This plate is the backbone of a small quadcopter and carries its four motors. Positions are in mm from its centre, x to the tail.

- Motors at (-47, ±62.5) and (47, ±53.25), each with four M2 screws along x and y, on circles from 9 to 12. A 2 mm shaft dips 0.5 into the plate under each motor, below a 4 mm clip.
- Two board stacks, M2 on 20 x 20 squares centred at (2, 0) and (-30.5, 0). A flat nose plate hangs under the second.
- M2 posts at (-47, ±19.5), (47, ±10.25) and (41.5, ±4.25).
- Two heat pads, 15 x 8, lie flat on top at (2, ±9.3) and bring 7 W.
- A 10 x 10 receiver lies at (31, 0).
- Worst load: 37 N upward at one motor, without lasting bend.
- It must be light and shed no fibres when broken.
- 500 a year.

The plate must be stiff, conduct heat and not splinter, so I use aluminium 7075-T6, 3 mm thick, milled on a router.

Four arms run diagonally to the motors. At 9.5 mm wide, an arm has a section modulus of 14.25 mm3, and 37 N on a 65 mm lever gives 170 MPa, a third of yield. Each arm widens into a lobed pad, with 2.2 mm slots that take screw circles from 9 to 12 mm and a 4.8 mm hole that clears the shaft's end and its clip.

Small ears at the nose and tail carry the cage posts. The middle bears little, so windows cut it to an X-shaped web under the front stack, and pockets 2 mm deep leave a 1 mm floor there and under the receiver. Their corners have a 2.2 mm radius for the cutter. The windows keep clear of the heat pads, which need full contact.

The model, in CadQuery:

```python
"""Main plate."""

from math import cos, radians, sin, sqrt, tan
import cadquery as cq

LENGTH, FRONT_SPAN, REAR_SPAN = 94, 125, 106.5
FRONT, REAR = (-LENGTH / 2, FRONT_SPAN / 2), (LENGTH / 2, REAR_SPAN / 2)
ROTORS = {
    "front left": ((FRONT[0], -FRONT[1]), 225, -1, 14),
    "front right": (FRONT, 135, 1, 34),
    "rear right": (REAR, 45, -1, 302),
    "rear left": ((REAR[0], -REAR[1]), -45, 1, 232),
}
M2_CLEAR = 2.2
ARM_T = 3
CORNER_R = 0.8
ARM_W = 9.5
STACK, STACK_X, NOSE_STACK_X = 20, 2, -30.5  # 20 x 20 board pattern
TAIL_POST = (41.5, 4.25)
MOTOR_CIRCLE, MOTOR_SLOT_CIRCLE, CLIP_HOLE = 9, 12, 4.8  # motor foot, 4 x M2 on 9 to 12
WEB_W, WEB_REACH = 4.2, 9.5
POCKET_DEEP, POCKET_R = 2, 2.2
POCKETS = ([(-20.5, 7), (-42.4, 7)], [(-23.7, 11.2), (-37.3, 11.2)], [(37.5, 5.1), (17, 8.3)])
POST_CIRCLE = 86
FRONT_EAR = (FRONT[0], FRONT[1] - POST_CIRCLE / 2)
REAR_EAR = (REAR[0], REAR[1] - POST_CIRCLE / 2)


def rounded(corners):
    """A closed outline through corners (x, y, radius)."""
    points = [cq.Vector(x, y) for x, y, _ in corners]
    outline = cq.Workplane("XY")
    for k, (point, (_, _, radius)) in enumerate(zip(points, corners)):
        back, on = (points[k - 1] - point).normalized(), (points[(k + 1) % len(points)] - point).normalized()
        run = radius / tan(back.getAngle(on) / 2)
        start, end = point + back * run, point + on * run
        outline = outline.lineTo(start.x, start.y) if k else outline.moveTo(start.x, start.y)
        if radius:
            middle = point + (back + on).normalized() * (sqrt(run**2 + radius**2) - radius)
            outline = outline.threePointArc((middle.x, middle.y), (end.x, end.y))
    return outline.close()


def both_sides(half):
    """The corners of a half outline, and their mirror image about the centre line."""
    return half + [(x, -y, r) for x, y, r in reversed(half) if y]


def pair(point):
    return [(point[0], -point[1]), point]


def turned(origin, heading, u, v):
    """The point u along a heading and v to its left."""
    c, s = cos(radians(heading)), sin(radians(heading))
    return origin[0] + u * c - v * s, origin[1] + u * s + v * c


def square(x):
    return [(x + a * STACK / 2, b * STACK / 2) for a in (-1, 1) for b in (-1, 1)]


def arm(axis, heading):
    """The corners of a lobed motor pad, anticlockwise."""
    side = [(-9.2, ARM_W / 2, 2.5), (-5.6, 8.7, 4), (0.8, 6.9, 5), (7.6, 7.6, 2.8)]
    corners = [(u, -v, r) for u, v, r in side] + [(6.4, 0, 6)] + side[::-1]
    return [(*turned(axis, heading, u, v), r) for u, v, r in corners]


def web_windows():
    """The four triangles of the X-shaped web under the front stack."""
    apex, x = WEB_W / sqrt(2), NOSE_STACK_X
    sides = [[(x, s * apex, 1), (x + WEB_REACH - apex, s * WEB_REACH, 1), (x - WEB_REACH + apex, s * WEB_REACH, 1)] for s in (-1, 1)]
    ends = [[(x + s * apex, 0, 1), (x + s * reach, reach - apex, 1), (x + s * reach, apex - reach, 1)] for s, reach in ((-1, 11), (1, 8.8))]
    return [rounded(corners) for corners in sides + ends]


def front_ear(radius=2.9):
    """The corners of the ear that carries a front cage's inner post, from its rear root to its front root."""
    return [(*turned(FRONT_EAR, 135, u, v), r) for u, v, r in ((-12.1, -radius, 1.5), (radius, -radius, radius - 0.1), (radius, radius, radius - 0.1), (-6.5, radius, 2))]


def pockets():
    return [rounded(both_sides([(x, y, POCKET_R) for x, y in half])) for half in POCKETS]


edge = ARM_W / sqrt(2)
front_line, rear_line = FRONT[0] + FRONT[1], REAR[1] - REAR[0]
waist = ((front_line - rear_line) / 2, (front_line + rear_line) / 2 + edge, 4)
tail_ear = [(*turned(REAR_EAR, 45, u, v), r) for u, v, r in ((-6.5, -2.7, 1.5), (2.7, -2.7, 2.6), (2.7, 2.7, 2.6), (-8.2, 2.7, 2))]
half = [
    *tail_ear, (26, 8.2, 35), (14.2, 14.2 + rear_line - edge, 1.8), *arm(REAR, 45), waist,
    *arm(FRONT, 135), (-8.2, 8.2 + front_line - edge, 2.8), (-13, 12, 8), (-18, 9.8, 1.2), (-20.5, 12.8, 2),
    *front_ear(), (-44, 8, 0),
]
windows = [
    *web_windows(),
    rounded(both_sides([(-9.3, 0, 2), (-15, 6.6, 2), (-18.5, 3.5, 1)])),
    rounded(both_sides([(16, 0, CORNER_R), (7.7, 4.6, CORNER_R), (3.2, 0, CORNER_R)])),
    rounded(both_sides([(31.3, 0.85, CORNER_R), (26, 1.8, 12), (19.4, 4.4, 1)])),
]

plate = rounded(both_sides(half)).extrude(ARM_T)
for window in windows:
    plate = plate.cut(window.extrude(ARM_T))

for axis, *_ in ROTORS.values():
    foot = cq.Workplane("XY", origin=(*axis, 0))
    plate = plate.cut(foot.circle(CLIP_HOLE / 2).extrude(ARM_T))
    slots = (
        cq.Workplane("XY", origin=(*axis, 0))
        .polarArray((MOTOR_CIRCLE + MOTOR_SLOT_CIRCLE) / 4, 0, 360, 4)
        .slot2D((MOTOR_SLOT_CIRCLE - MOTOR_CIRCLE) / 2 + M2_CLEAR, M2_CLEAR)
        .extrude(ARM_T)
    )
    plate = plate.cut(slots)

screws = square(STACK_X) + square(NOSE_STACK_X) + pair(FRONT_EAR) + pair(REAR_EAR) + pair(TAIL_POST)
plate = plate.cut(cq.Workplane("XY").pushPoints(screws).circle(M2_CLEAR / 2).extrude(ARM_T))

for pocket in pockets():
    plate = plate.cut(pocket.extrude(POCKET_DEEP).translate((0, 0, ARM_T - POCKET_DEEP)))

result = plate
```
